A laser head has to hang beside a robot's last axis, and this part carries it. Datum: the face of the tool adapter, with the axis pointing down.

The adapter is 100 mm across. It has a 36 mm spigot 4 mm high, M6 threads on an 84 mm circle at 60°, 120°, 240° and 300°, and a 6 mm dowel at 0°. The head's mount is a disc on a vertical face, 88 mm from the axis toward 180°, centred 184 mm down. Four M6 screws on a 50 mm circle at 45° and two 6 mm dowels, 44 mm apart across, hold it.

A hose clip needs an M6 thread on one flank, 76 mm down. Moments reach 185 N m, and every gram counts against payload. The adapter's screws must be reachable with a straight driver. 300 a year, no dies.

The load path turns through a right angle, so I cast the neck as one bent, hollow beam in A356, in sand round a core. The ends are then milled.

The section is about 60 mm square with 17 mm corners, round a 42 mm core. The hole takes out 41 % of the metal but little stiffness: 185 N m gives 7.4 MPa in the straight run, and 11 MPa at the inside of the bend, where the curve raises it. The centre line bends on a 58 mm radius.

Near both ends the core narrows to 28 mm. That leaves solid metal for the pilot bore at the top and for the 15 mm deep M6 threads at the mount.

The top flange is 100 mm across and 9 mm thick. Its screws sit 36 mm to either side of the bend's plane, just clear of the 30 mm half width, so a straight driver reaches them. The clip's thread sits in the 9 mm flank, and two spare M5 threads lie beside the bend.

The part in CadQuery (millimetres):

```python
"""Gooseneck."""

import math
import cadquery as cq

STOCK = 4
LEAD_IN = 0.8
PITCH = {3: 0.5, 4: 0.7, 5: 0.8, 6: 1, 8: 1.25, 10: 1.5, 12: 1.75, 16: 2}
CLEAR = {3: 3.4, 4: 4.5, 5: 5.5, 6: 6.6, 8: 9, 10: 11, 12: 13.5, 16: 18}
DRILL_POINT, REAM_SPARE = 140, 0.5
NECK_CLIP_Z = -76
ADAPTER_D = 100
ADAPTER_PCD = 84
ADAPTER_PILOT = 36
NECK_W, NECK_CORNER, NECK_CORE, NECK_BEND, NECK_DROP, NECK_REACH, NECK_FLANGE_T, NECK_PCD = 60, 17, 42, 58, 184, 88, 9, 50
NECK_SCREWS, NECK_SIDE_R, NECK_SIDE_ANGLES, MOUNT_DOWELS = (60, 120, 240, 300), 67, (-48, -74), 44  # angles of the flange's screws; spare threads round the bend; pitch of the head mount's dowels
DISC_T = 10


def polar(r, angle):
    return r * math.cos(math.radians(angle)), r * math.sin(math.radians(angle))


def ring(pcd, count, start=0):
    return [polar(pcd / 2, start + 360 * k / count) for k in range(count)]


def turned(profile):
    """Revolves the half section (r, z) about the Z axis."""
    return cq.Workplane("XZ").polyline(profile).close().revolve(360, (0, 0), (0, 1))


def placed(tool, plane, spots):
    return cq.Workplane(plane).pushPoints(spots).eachpoint(lambda loc: tool.val().moved(loc), useLocalCoordinates=True)


def point(r):
    return r / math.tan(math.radians(DRILL_POINT / 2))


def tapped(plane, spots, d, depth):
    r, core = d / 2, (d - PITCH[d]) / 2
    pilot = depth + 3 * PITCH[d]
    side = [(0, 2), (r, 2), (r, -depth), (core, -depth), (core, -pilot), (0, -pilot - point(core))]
    return placed(turned(side), plane, spots)


def dowelled(plane, spots, d, length):
    """Holes for dowels that stand half in this face."""
    r, depth = d / 2, length / 2 + 1
    end = depth + REAM_SPARE
    side = [(0, 2), (r, 2), (r, -depth), (r - 0.1, -depth), (r - 0.1, -end), (0, -end - point(r))]
    return placed(turned(side), plane, spots)


NECK_SPOTS, NECK_DOWEL_SPOTS = [polar(ADAPTER_PCD / 2, angle) for angle in NECK_SCREWS], [(ADAPTER_PCD / 2, 0)]  # the screws stand beside the bend, where a straight driver reaches them
NECK_END = cq.Plane((-NECK_REACH, 0, -NECK_DROP), (0, -1, 0), (-1, 0, 0))
NECK_END_SPOTS, MOUNT_DOWEL_SPOTS = ring(NECK_PCD, 4, 45), ring(MOUNT_DOWELS, 2)  # the dowels, 28 long, pass through the mount's disc into the clamp that holds the head
NECK_SEAT_R = ADAPTER_PCD / 2 - 5.5  # the flange's back is faced down to it for the screws
NECK_CLIP = cq.Plane((0, NECK_W / 2, NECK_CLIP_Z), (1, 0, 0), (0, 1, 0))
NECK_SIDE = cq.Plane((-NECK_BEND, -NECK_W / 2, NECK_BEND - NECK_DROP), (1, 0, 0), (0, -1, 0))


def neck_path(start, end):
    return (
        cq.Workplane("XZ")
        .moveTo(0, start)
        .lineTo(0, NECK_BEND - NECK_DROP)
        .tangentArcPoint((-NECK_BEND, -NECK_DROP), relative=False)
        .lineTo(-NECK_REACH - end, -NECK_DROP)
    )


def neck_body():
    """The gooseneck with its flange; it parts in the plane of its bend."""
    half = NECK_W / 2
    side = [(half + 0.5, 0), (half - 0.5, half), (0.5 - half, half)]
    points = side + [(-u, -v) for u, v in side]
    section = cq.Sketch().polygon(points + points[:1]).vertices(">Y or <Y").fillet(NECK_CORNER).reset()
    back = -NECK_FLANGE_T - STOCK
    flange = turned([
        (0, back),
        (NECK_SEAT_R, back + 2 * NECK_SEAT_R / (ADAPTER_D / 2)),
        (NECK_SEAT_R, -NECK_FLANGE_T),
        (ADAPTER_D / 2, -NECK_FLANGE_T),
        (ADAPTER_D / 2, 0),
        (0, 0),
    ])
    return cq.Workplane("XY").placeSketch(section).sweep(neck_path(0, 0)).union(flange)


def neck_room():
    cored = ADAPTER_PILOT - 2 * STOCK
    return (
        cq.Workplane("XY", origin=(0, 0, -14))
        .circle(NECK_CORE / 2)
        .sweep(neck_path(-14, -20))
        .union(cq.Workplane("XY").circle(cored / 2).extrude(-22))
        .union(cq.Workplane(NECK_END).circle(cored / 2).extrude(-24))
    )


pilot_r = ADAPTER_PILOT / 2
pilot_seat = turned([(0, 0), (pilot_r + LEAD_IN, 0), (pilot_r, -LEAD_IN), (pilot_r, -5), (0, -5)])
flange_holes = (
    cq.Workplane("XY")
    .pushPoints(NECK_SPOTS)
    .circle(CLEAR[6] / 2)
    .extrude(-NECK_FLANGE_T - 1)
    .pushPoints(NECK_DOWEL_SPOTS)
    .circle(6 / 2)
    .extrude(-NECK_FLANGE_T - STOCK)
)

neck = (
    neck_body()
    .cut(neck_room())
    .cut(pilot_seat)
    .cut(flange_holes)
    .cut(tapped(NECK_CLIP, [(0, 0)], 6, (NECK_W - NECK_CORE) / 2 + 2 * PITCH[6]))
    .cut(tapped(NECK_SIDE, [polar(NECK_SIDE_R, angle) for angle in NECK_SIDE_ANGLES], 5, 13))
    .cut(tapped(NECK_END, NECK_END_SPOTS, 6, 15))
    .cut(dowelled(NECK_END, MOUNT_DOWEL_SPOTS, 6, 28 - DISC_T))
)

result = neck
```
